This part closes the top and left of a benchtop vacuum oven's cabinet, 372 mm wide, 8 to 572 above the bench and 387 deep behind the front face; below height 161 it also reaches 38 forward beside a control console. It joins a right side, front frame, console, rear wall (set by a 3.2 mm jig hole 177 left of centre at height 32) and two foot rails, and carries the cabinet's M4 earth stud, welded on inside at depth 215, height 100; a deck 369 wide and 13.5 high, top at 161, slides in from behind and is fixed at height 153, depths 44, 202 and 360, and 3.5 mm tapping screws hold a rear panel (177 left of centre at heights 290 and 427; 0 and ±138 at 563) and a floor (175 left, depths 20, 178 and 336). Four M6 hinge bolts at depth 16.5, heights 218, 257, 515 and 554, run into nuts in the front frame's flange and carry a 4.5 kg door, whose weight pulls the upper hinge with 28 N; 500 a year, indoors.

The brief asks for a skin that ties the cabinet together and backs the hinges. It is 1 mm DC01 steel, laser cut, folded on a press brake and powder coated after the cabinet is welded, with the earth stud's thread and flange masked. The outer face is masked too round the pilot holes for rear panel and floor and round the hinge holes, as rear panel, floor and door have no earth wire and are earthed by bare metal contact there. A brake can't close so deep a U, so the top ends in a 15 mm lip, set in by 1 mm, and the separate right side laps over it flush. The 16 mm rear flange has a gap from height 146 to 162. The deck is wider than the space between the flanges and could not slide past an unbroken one. The flange ends are mitred, or those of top and side would overlap in the corner. The hinge holes are 7.5 mm, 0.75 clear of the bolts all round, and the frame's flange doubles the sheet behind them. The rear flanges and a 20 mm bottom flange have 2.7 mm pilot holes for the tapping screws. The sheet is unbroken at the console's step. A slit there, 1.5 mm wide and from height 148 to 161, would take no other part and would open 12 mm below the console's ledge into the mains bay, so that liquid spilt on the ledge could run in. The right side meets the ledge's other end, and its designer is asked to leave out the same slit there. The model below lacks the earth stud and the masking.

The part in build123d (millimetres):

```python
"""Cover. Top and left side. The right side laps on a lip, as the brake can't close so deep a U"""

from build123d import *

X, Y, Z = Vector(1, 0, 0), Vector(0, 1, 0), Vector(0, 0, 1)
SIDES = (-1, 1)
PILOT = 2.7  # for tapping screws of 3.5
WIDTH, DEPTH, HEIGHT = 372, 388, 572
HALF = WIDTH / 2
SHEET = 1.0  # every bend's inside radius is one thickness
BEND = 2 * SHEET
INSIDE = HALF - SHEET
BOTTOM_Z = 8
REAR_Y = DEPTH - SHEET
REAR_FLANGE = 16
BOTTOM_FLANGE = 20
LAP = 15
CONSOLE_Y, CONSOLE_Z = -38, 161
SEAM_Z = 147
JIG_HOLES, JIG_HOLE_D = [(s * 177, 32) for s in SIDES], 3.2
DECK_Z = CONSOLE_Z
DECK_SCREW_Z = 153
DECK_SCREW_X = (-138, 0, 138)
RIVET_Y, RIVET_HOLE = (44, 202, 360), 3.4
REAR_TOP_SCREWS = [(x, HEIGHT - 9) for x in DECK_SCREW_X]
REAR_SIDE_SCREWS = [(s * (HALF - 9), z) for s in SIDES for z in (290, 427)]
FLOOR_SCREWS = [(s * (HALF - 11), y) for s in SIDES for y in (20, 178, 336)]
AXIS_Z = HEIGHT - HALF
HINGE_Y = -3
HINGE_Z = [AXIS_Z + s * 148.5 for s in SIDES]
BOLT_REACH = 19.5
BOLT_PITCH = 39
BOLT_Z = [z + s * BOLT_PITCH / 2 for z in HINGE_Z for s in SIDES]


def place(origin, z_dir, x_dir=None):
    return Location(Plane(origin=origin, x_dir=x_dir or (Y if abs(z_dir.X) > 0.5 else X), z_dir=z_dir))


def drill(points, way, d, depth):
    with Locations(*[place(p, way) for p in points]):
        Cylinder(d / 2, depth, align=(Align.CENTER, Align.CENTER, Align.MIN), mode=Mode.SUBTRACT)


def outline(*corners):
    """A face through corners (u, v), or (u, v, radius) where one is rounded."""
    turning = sum(a[0] * b[1] - b[0] * a[1] for a, b in zip(corners, corners[1:] + corners[:1]))
    with BuildSketch() as face:
        Polygon(*[c[:2] for c in (corners if turning > 0 else corners[::-1])], align=None)
        for u, v, radius in (c for c in corners if len(c) == 3):
            fillet(face.vertices().sort_by_distance((u, v, 0))[0], radius)
    return face.sketch


def folded(corners, t, r=None):
    """The section of a sheet with square bends. The metal lies to the left of the corners."""
    r = r or t
    points = [Vector(*c) for c in corners]
    lefts = [Z.cross(b - a).normalized() * t for a, b in zip(points, points[1:])]
    near, far = [], []
    for p, before, after in zip(points, [Vector(), *lefts], [*lefts, Vector()]):
        q, turn = p + before + after, before.cross(after).Z
        near.append((p.X, p.Y, r + t * (turn > 0)) if turn else (p.X, p.Y))
        far.append((q.X, q.Y, r + t * (turn < 0)) if turn else (q.X, q.Y))
    return outline(*near, *far[::-1])


def flange(middle, length, out, up, height, t=SHEET, wider=0, mitre=False):
    """A square bend and its leg. middle lies where the two outer faces would meet; out leads off the sheet, up along the leg."""
    half, back = length / 2 + wider, (height - 2 * t) * mitre
    with BuildPart() as leg:
        with BuildSketch(Plane(Vector(middle) + (up - out) * 2 * t, x_dir=out, z_dir=up.cross(out))):
            Circle(2 * t)
            Circle(t, mode=Mode.SUBTRACT)
            Rectangle(2 * t, 2 * t, align=Align.MIN, mode=Mode.INTERSECT)
        extrude(amount=length / 2, both=True)
        face = outline((-half, 2 * t), (half, 2 * t), (half - back, height), (back - half, height))
        extrude(Plane(middle, x_dir=up.cross(out), z_dir=out) * face, t, dir=-out)
    return leg.part


def side_features(s):
    """What both sides have: the console's cheek, rear flanges that the deck passes between, and holes."""
    cheek = [(s * (HALF - BOTTOM_FLANGE), BOTTOM_Z), (s * HALF, BOTTOM_Z), (s * HALF, CONSOLE_Z)]
    extrude(Plane.XZ * folded(cheek[::s], SHEET), -CONSOLE_Y, dir=-Y)
    for low, high in ((BOTTOM_Z + 3, SEAM_Z - 1), (DECK_Z + 1, HEIGHT - 3)):
        add(flange((s * HALF, REAR_Y, (low + high) / 2), high - low, Y, X * -s, REAR_FLANGE, mitre=True))
    drill([(s * HALF, y, DECK_SCREW_Z) for y in RIVET_Y], X * -s, RIVET_HOLE, SHEET)
    drill([(x, REAR_Y, z) for x, z in REAR_SIDE_SCREWS if x * s > 0], -Y, PILOT, SHEET)
    drill([(x, REAR_Y, z) for x, z in JIG_HOLES if x * s > 0], -Y, JIG_HOLE_D, SHEET)
    drill([(x, y, BOTTOM_Z) for x, y in FLOOR_SCREWS if x * s > 0], Z, PILOT, SHEET)


with BuildPart() as cover:
    section = [(INSIDE, HEIGHT - LAP), (INSIDE, HEIGHT), (-HALF, HEIGHT), (-HALF, BOTTOM_Z), (BOTTOM_FLANGE - HALF, BOTTOM_Z)]
    extrude(Plane.XZ * folded(section, SHEET), REAR_Y - BEND, dir=Y)
    side_features(-1)
    add(flange((0, REAR_Y, HEIGHT), WIDTH - 8, Y, -Z, REAR_FLANGE, mitre=True))
    drill([(x, REAR_Y, z) for x, z in REAR_TOP_SCREWS], -Y, PILOT, SHEET)
    drill([(-HALF, HINGE_Y + BOLT_REACH, z) for z in BOLT_Z], X, 7.5, SHEET)

result = cover.part
```
